- Closes the outlet end of a pump's check valve, guides the poppet and stops its lift.
- Datum: the valve's outlet face, measured inwards.
- Sits in a recess 38.5 mm across and 3 deep; the body's bore behind it is 36. A pipe end with a gasket of 35 mm bore is clamped over it.
- Poppet stem: 5.9 mm, its tip 4 mm inside the face when shut. The stem starts at an 11 mm shoulder, 31 mm inside. The poppet must stop after 10 mm of lift.
- A spring, 15 mm outside and 13.2 inside, pushes on the guide at 3 mm inside, with about 3 N when shut.
- Passes 152 l/min of 25% glycol. The circuit's narrowest bore elsewhere is 25.4 mm.
- Worst load: 3.4 bar on the 32 mm poppet, 273 N.
- Two per unit, 800 a year.

A disc with a long hub does all three jobs. The hub ends 21 mm inside the outlet face, exactly 10 mm short of the poppet's shoulder, so it is the stop. Its 6 mm reamed bore holds 17 mm of stem when the valve is shut and the full 21 when open. At 11 mm outside, it also keeps the spring centred.

Six 11 mm holes on a 25 mm circle give 570 mm², more than the 507 mm² of a 25.4 mm bore. The webs between them are 1.5 mm wide and 3 thick; 273 N over six is 10 MPa in shear and, over about 6 mm of web held at both ends, 45.5 × 3 / 2.25 = 61 MPa in bending.

The disc is 38.54 mm, a 0.04 mm press fit that holds it on the bench. In service the clamped gasket overlaps its rim. It is turned from 316, with rim and bore cut in one chucking so that the stem runs true to the seat.

The part in CadQuery (millimetres):

```python
"""Poppet guide. Its outer face is at z = 0; the hub stops the poppet."""

import cadquery as cq

POPPET_STEM = 6
POPPET_HUB = 11
GUIDE_D, GUIDE_PRESS, GUIDE_T, GUIDE_L, GUIDE_PCD, GUIDE_HOLE = 38.5, 0.04, 3, 21, 25, 11

r = (GUIDE_D + GUIDE_PRESS) / 2
holes = (
    cq.Workplane("XY")
    .polarArray(GUIDE_PCD / 2, 0, 360, 6)
    .circle(GUIDE_HOLE / 2)
    .extrude(GUIDE_T)
)
guide = (
    cq.Workplane("XZ")
    .polyline([
        (POPPET_STEM / 2, 0),
        (r, 0),
        (r, GUIDE_T),
        (POPPET_HUB / 2, GUIDE_T),
        (POPPET_HUB / 2, GUIDE_L),
        (POPPET_STEM / 2, GUIDE_L),
    ])
    .close()
    .revolve(360, (0, 0, 0), (0, 1, 0))
    .cut(holes)
)

result = guide
```
